A cylindrical air heater is lagged with two half shells of brittle calcium silicate, and these need a protective skin. Each lagging half is 56 mm high with an outer radius of 91 mm. At the rear the pair leaves a slot for the heater's terminals: each half ends 13° short of the rear centre line.

A worm-drive clip, 9 mm wide, goes round the finished pair near its lower edge and draws the halves together.

The heater's clamp screw must stay reachable. Its key comes in horizontally from the right, at mid-height, 86 mm behind the cylinder's axis; allow 12 mm of height for it.

The heater runs at 130 °C, with some peroxide vapour around it. Two per machine, 300 a year.

Lagging this brittle would crumble under a 9 mm clip, so the skin has to spread the clip's pull. Aluminium sheet of 1.21 mm does that, stands the heat and rolls easily. I laser cut it flat, roll it to an inside radius of 91 mm and anodise it; it is then glued to its shell.

It follows the lagging's full height and stops at the same rear slot. At the front it ends 0.3° short of the middle. The two skins therefore leave about 1 mm between them, which gives the clip room to draw the halves together.

A notch 12 mm high runs from the rear slot to 35° off the rear centre line, where the key crosses the skin. It lies exactly at mid-height, so the piece turned upside down serves as the other half. One blank covers both sides.

The model, in build123d:

```python
"""Heater jacket."""

import math
from build123d import *

THIN = 1.21
BLOCK_HIGH = 56
LAG_BORE = 79.5
LAG_LOW_R = 91
LAG_SLOT = 36
KEY_NOTCH_H = 12
KEY_NOTCH_ANGLE = 35


def sector(r0, r1, z0, z1, start, end):
    """A piece of a ring about z, between two angles."""
    with BuildPart() as piece:
        with BuildSketch(Plane.XZ.rotated((0, 0, start))):
            with Locations((r0, z0)):
                Rectangle(r1 - r0, z1 - z0, align=Align.MIN)
        revolve(axis=Axis.Z, revolution_arc=end - start)
    return piece.part


bore_r = LAG_LOW_R
outer_r = LAG_LOW_R + THIN
high = BLOCK_HIGH
screw_z = BLOCK_HIGH / 2

gap = math.degrees(math.asin(LAG_SLOT / 2 / LAG_BORE))
with BuildPart() as shell:
    add(sector(bore_r, outer_r, 0, high, -89.7, 90 - gap))
    for z in {screw_z, high - screw_z}:
        add(sector(bore_r - 1, outer_r + 1, z - KEY_NOTCH_H / 2, z + KEY_NOTCH_H / 2, 90 - KEY_NOTCH_ANGLE, 90), mode=Mode.SUBTRACT)

result = shell.part
```
